A motor's sliding rod runs in greased bearings, so nothing earths it reliably. Design a contact that does, for 600 motors a year.

Datum: the rod's axis, and the outer face of the motor's steel end plate. The rod has a copper surface, 20 in diameter, and slides 46 mm each way through the plate. An M4 thread in the plate lies 20 to the side of the axis and 18 above it. The rod's bearing stands 10 mm out of the plate, but is cut away on top to 8.5 above the axis, so the rod is bare there. A rubber ring on the rod, 28 in diameter, meets the bearing's end and is squeezed by 1.8 there. Over the cut-away it comes to 8.2 from the plate, so stay within 8 mm of the plate near the rod.

The contact carries no working current. It should press lightly, keep pressing as it wears, and need no adjustment.

One strip of phosphor bronze, 0.5 thick, can be spring, contact and bracket at once. It is cut and formed on a multi-slide in one pass.

A tab 10 wide stands against the end plate under the M4 screw. It bends outward at a 1 mm inside radius into a leaf, which reaches sideways across the rod, 5 mm past its crown. The leaf ends 7.5 from the plate, which clears the rubber ring by 0.7 at the end of the rod's stroke.

Unloaded, its underside lies 9.5 above the axis, so the rod lifts it by 0.5. The free length from tab to crown is 15 and the leaf is 5.5 wide. That gives a force of about 3 N and a stress near 180 MPa, well within spring-temper bronze. The leaf stays 1 mm above the bearing's flat even before the rod lifts it.

One screw does not set the tab's angle, though. Turned back by 1.4°, the leaf no longer presses on the rod; tightening the screw swings it the other way, which adds 2 N a degree. So a pin in the end plate sets it, and the brush needs no adjustment: the tab reaches 20 above the screw, with a 3.1 hole 15 above it for the 3 mm pin. The screw's hole is 4.1: at 4.5 its play would still let the tab turn by 1.4°, at 4.1 by 0.7°, which changes the force by about 1.4 N and keeps the leaf on the rod.

The pin is asked of the end plate's designer: 3 in diameter, 15 above the M4 thread to within 0.05, pressed in flush with the plate's inner face and standing 2 out of its outer one.

The part in CadQuery (millimetres):

```python
"""Earth brush. A tab on the motor's end plate, and a leaf that lies across the rod."""

import cadquery as cq

ROD_D = 20
BRUSH_SCREW, BRUSH_T, BRUSH_W, BRUSH_PRESS = (20, 18), 0.5, 7.5, 0.5
TAB_TOP, BRUSH_PIN = 20, 15  # above the screw; the pin keeps the tab from turning

(x, z), low, half = BRUSH_SCREW, ROD_D / 2 - BRUSH_PRESS, 5

tab = (
    cq.Workplane("YZ", origin=(x, 0, 0))
    .polyline([
        (0, z + TAB_TOP),
        (0, low),
        (BRUSH_W, low),
        (BRUSH_W, low + BRUSH_T),
        (BRUSH_T, low + BRUSH_T),
        (BRUSH_T, z + TAB_TOP),
    ])
    .close()
    .extrude(half, both=True)
    .edges("|X")
    .edges(cq.selectors.NearestToPointSelector((x, BRUSH_T, low + BRUSH_T)))
    .fillet(2 * BRUSH_T)
    .edges("|X")
    .edges(cq.selectors.NearestToPointSelector((x, 0, low)))
    .fillet(3 * BRUSH_T)
)

leaf = (
    cq.Workplane("XY", origin=(-half, 4 * BRUSH_T, low))
    .rect(x + half, BRUSH_W - 4 * BRUSH_T, centered=False)
    .extrude(BRUSH_T)
    .edges("|Z and <X")
    .fillet(2)
)

screw_hole = cq.Workplane("XZ").center(x, z).circle(4.1 / 2).extrude(BRUSH_W, both=True)
pin_hole = cq.Workplane("XZ").center(x, z + BRUSH_PIN).circle(3.1 / 2).extrude(BRUSH_W, both=True)

result = tab.union(leaf).cut(screw_hole).cut(pin_hole)
```
